A robot's hand tilts 40 degrees each way about two crossing axes, and this part joins the hand to that wrist; 80 are needed a year. From the crossing point, with x toward the back of the hand and y across it, a cross 10 mm wide turns on a 6 mm pin along x, the palm's top lies 28 mm below with M3 threads at x -12, y ±9 and x 8, y ±15, two actuators push at x 19, y ±15, level with the pin, through ball eyes 12 mm wide held by M3 screws along y, and leads pass down at x 12.5. The cheeks of the wrist's fork, 4.5 mm thick, stand 23 mm to each side in y and end in a 6 mm radius round the crossing point, the forearm twists the hand with up to 39 N m through the pin, each actuator gives 250 N, and the pin must come out again for service.

The twist decides this part. It reaches the hand as a couple between two lugs, 14.1 mm apart on the pin: 39 / 0.0141 = 2,770 N on each, 22 mm above the plate. A straight lug 12 mm wide and 3.9 mm thick would see about 650 MPa at its foot, more than 7075 bears. So the lugs widen to 20 mm there, which brings it down to 234 MPa.

I mill plate and lugs from one block, ream both lugs in line for a press fit, then tumble the piece and anodise it with those two bores plugged. The plate is 6 mm thick. It is 32 mm wide on the palm side and 38 mm under the actuators. At 40 degrees its edge swings under a cheek of the fork, where the 32 mm leave 22 cos 40° - 16 sin 40° - 6 = 0.6 mm; the wider part begins beside the cheek.

A third lug, 18 mm wide, stands between the ball eyes and takes both their screws. It blocks one end of the pin, so the pin goes in from the other side. Once those screws are out and the leads, which cross the drift's way, are held aside, a 2.8 mm hole through this lug lets a drift push it out again. The press fit drags on each of the pin's lugs with about 1,600 N, which would bend a lug 3.9 mm thick with some 690 MPa at its foot. So the lug on the far side from the push needs a block behind it, both when the pin goes in and, bored for the pin, when it comes out.

The part in CadQuery (millimetres):

```python
"""Hand base."""

import math
import cadquery as cq

CLEARANCE = {2: 2.4, 2.5: 2.9, 3: 3.4, 4: 4.5, 5: 5.5, 6: 6.6, 8: 9}
DOWEL_PRESS = -0.02
YAW_PIN = 6
WRIST_CROSS = (10, 12)
YAW_PIN_LENGTH, YAW_LUG_FOOT = 18, (20, 8)  # the yaw pin and its lugs carry the forearm's twist into the hand; width and height of a lug's foot
DRIFT_HOLE = 2.8
WRIST_BALL = (19, 15)
BALL_WIDE = 12
HAND_TOP, HAND_BASE, HAND_CABLE, HAND_BUSH = -22, 6, 12.5, 6.5
PALM_SCREWS = [(-12, 9), (-12, -9), (8, 15), (8, -15)]

BALL_LUG = WRIST_BALL[1] - BALL_WIDE / 2  # half the width of the lug between the ball eyes

gap, top, (bx, by), (wide, high) = WRIST_CROSS[0] / 2 + 0.1, HAND_TOP, WRIST_BALL, YAW_LUG_FOOT

# plate
side = [(-17, 16, 6), (2, 16, 5), (6, 19, 4), (bx + 5, 19, 5)]  # narrow where it passes the fork
base = (
    cq.Workplane("XY", origin=(0, 0, top))
    .polyline([(x, y) for x, y, r in side] + [(x, -y) for x, y, r in side[::-1]])
    .close()
    .extrude(-HAND_BASE)
)
for x, y, r in side:
    base = base.edges("|Z").filter(lambda e: abs(e.Center().x - x) < 0.01).fillet(r)

# yaw lugs, their flanks tangent to the round eye
eye = 6
shoulder = top + high
angle = math.atan2(shoulder, wide / 2) + math.acos(eye / math.hypot(wide / 2, shoulder))
ty, tz = eye * math.cos(angle), eye * math.sin(angle)
for x in (gap, -gap - 3.9):
    lug = (
        cq.Workplane("YZ", origin=(x, 0, 0))
        .moveTo(-wide / 2, top)
        .lineTo(wide / 2, top)
        .lineTo(wide / 2, shoulder)
        .lineTo(ty, tz)
        .threePointArc((0, eye), (-ty, tz))
        .lineTo(-wide / 2, shoulder)
        .close()
        .extrude(3.9)
    )
    base = base.union(lug)

# lug between the ball eyes
base = base.union(
    cq.Workplane("XY", origin=(bx + 0.5, 0, top))
    .rect(7, 2 * BALL_LUG)
    .extrude(3 - top)
)

# pin holes
yaw_pin = (
    cq.Workplane("YZ", origin=(-YAW_PIN_LENGTH / 2, 0, 0))
    .circle((YAW_PIN + DOWEL_PRESS) / 2)
    .extrude(YAW_PIN_LENGTH)
)
ball_pin = cq.Workplane("XZ", origin=(bx, BALL_LUG, 0)).circle(3 / 2).extrude(2 * BALL_LUG)
drift = cq.Workplane("YZ", origin=(bx - 3, 0, 0)).circle(DRIFT_HOLE / 2).extrude(7)
base = base.cut(yaw_pin).cut(ball_pin).cut(drift)

# palm screws
base = base.cut(
    cq.Workplane("XY", origin=(0, 0, top))
    .pushPoints(PALM_SCREWS)
    .circle(CLEARANCE[3] / 2)
    .extrude(-HAND_BASE)
)
base = base.cut(
    cq.Workplane("XY", origin=(HAND_CABLE, 0, top)).circle(HAND_BUSH / 2).extrude(-HAND_BASE)
)  # cable way

result = base
```
